- Sits between a circuit board and the metal part that carries it, and leads a flat cable from the board's socket into a duct alongside.
- Datum: centre of the board, 49 × 33 mm; u along its length, v across.
- Four M2 screws pass through board and carrier at u −4 and +20, v ±12.5.
- Cable: 8 mm wide, 0.2 mm thick, bonded on. Its socket is at u −19.6, v 9.
- The duct's slot begins at u −28.8 and its back wall stands at u −39.2. Depending on the channel, the slot's edges come as near as v 4.0 and v 15.6.
- The carrier travels along the duct at up to 300 mm/s and must never touch it.
- Live solder joints on the board's underside.
- 600 pieces a year.

Insulation and cable guidance can share one flat piece. Acetal would insulate, and a laser could cut it in one pass. But the cable must be bonded on, and adhesives hardly hold on untreated acetal, so the cable could peel off the moving finger. The carrier is therefore glass-fibre epoxy sheet (FR4), 1.5 mm thick: it insulates, takes adhesive well, and a router cuts outline and holes in one pass. Its edges are then deburred.

The body copies the board's outline, so every solder joint has plastic behind it, and the board's own four screws clamp it. Their holes are 2.4 mm. The joints stand about 1 mm proud, so directly on the flat sheet the board would rest on them and bend as the screws are tightened. Each screw therefore passes through a 1.5 mm nylon spacer between board and carrier. The board's designer is asked to trim the pins to 1 mm at most, which leaves them 0.5 mm clear of the sheet. The screws are M2 × 10, 2 mm longer than they would be without spacers. The socket stands 1.5 mm higher too, and the thin cable bends up to it from the finger.

From one end a finger extends 13.7 mm toward the duct. It is 8 mm wide, the same as the cable, and centred at v 9 in line with the socket, so the cable runs straight in without a sideways kink. That places its edges at v 5 and 13, which leaves 1 mm and 2.6 mm to the nearest edges of the slot. The tip stops 1 mm short of the duct's back wall.

All outer corners have a 1.5 mm radius, so the cable meets no sharp point.

CAD program (build123d, mm):

```python
"""Flex carrier. It insulates the board from the metal part that carries it. Its finger, as wide as the flat cable, leads that straight from the socket into the duct's slot, 1 clear of the nearest edge."""

import math
from build123d import *

SHEET_T = 1.5  # FR4, which takes the cable's adhesive
X, Y, Z = Vector(1, 0, 0), Vector(0, 1, 0), Vector(0, 0, 1)
SIDES = (-1, 1)
CLEAR = {2: 2.4, 3: 3.4, 4: 4.5, 5: 5.5, 6: 6.6, 8: 9}
FLEX_W = 8
CHANNEL_BOARD_AT = (-10, 43.5)
CHANNEL_BOARD_SIZE = (49, 33)
CHANNEL_BOARD_HOLES = [(u, s * 12.5) for u in (-4, 20) for s in SIDES]
FLEX_FINGER_X, FLEX_FINGER_V = -48.2, 9  # in line with the board's socket


def outline(*corners):
    """A sketch through corners (u, v), or (u, v, radius) where they are rounded."""
    with BuildSketch() as shape:
        Polygon(*[c[:2] for c in corners], align=None)
        for radius in sorted({c[2] for c in corners if len(c) > 2}):
            fillet([v for v in shape.vertices() if any(c[2:] == (radius,) and math.dist(c[:2], (v.X, v.Y)) < 1e-6 for c in corners)], radius)
    return shape.sketch


def discs(d, *centres):
    with BuildSketch() as shape:
        with Locations(*centres or [(0, 0)]):
            Circle(d / 2)
    return shape.sketch


def prism(axis, sketch, start, end, mode=Mode.ADD):
    """Extrudes a sketch in (y, z) along X, in (x, z) along Y, or in (x, y) along Z."""
    plane = Plane.YZ if axis == X else Plane.XZ if axis == Y else Plane.XY
    extrude(Pos(axis * start) * plane.location * sketch, amount=abs(end - start), dir=axis * (1 if end > start else -1), mode=mode)


def cut(axis, sketch, start, end):
    prism(axis, sketch, start, end, Mode.SUBTRACT)


(u, v), tip, (low, high) = (size / 2 for size in CHANNEL_BOARD_SIZE), FLEX_FINGER_X - CHANNEL_BOARD_AT[0], (FLEX_FINGER_V + s * FLEX_W / 2 for s in SIDES)
with BuildPart() as part:
    prism(Z, outline((-u, -v, 1.5), (u, -v, 1.5), (u, v, 1.5), (-u, v, 1.5), (-u, high, 1.5), (tip, high, 1.5), (tip, low, 1.5), (-u, low, 1.5)), 0, SHEET_T)
    cut(Z, discs(CLEAR[2], *CHANNEL_BOARD_HOLES), 0, SHEET_T)

result = part.part
```
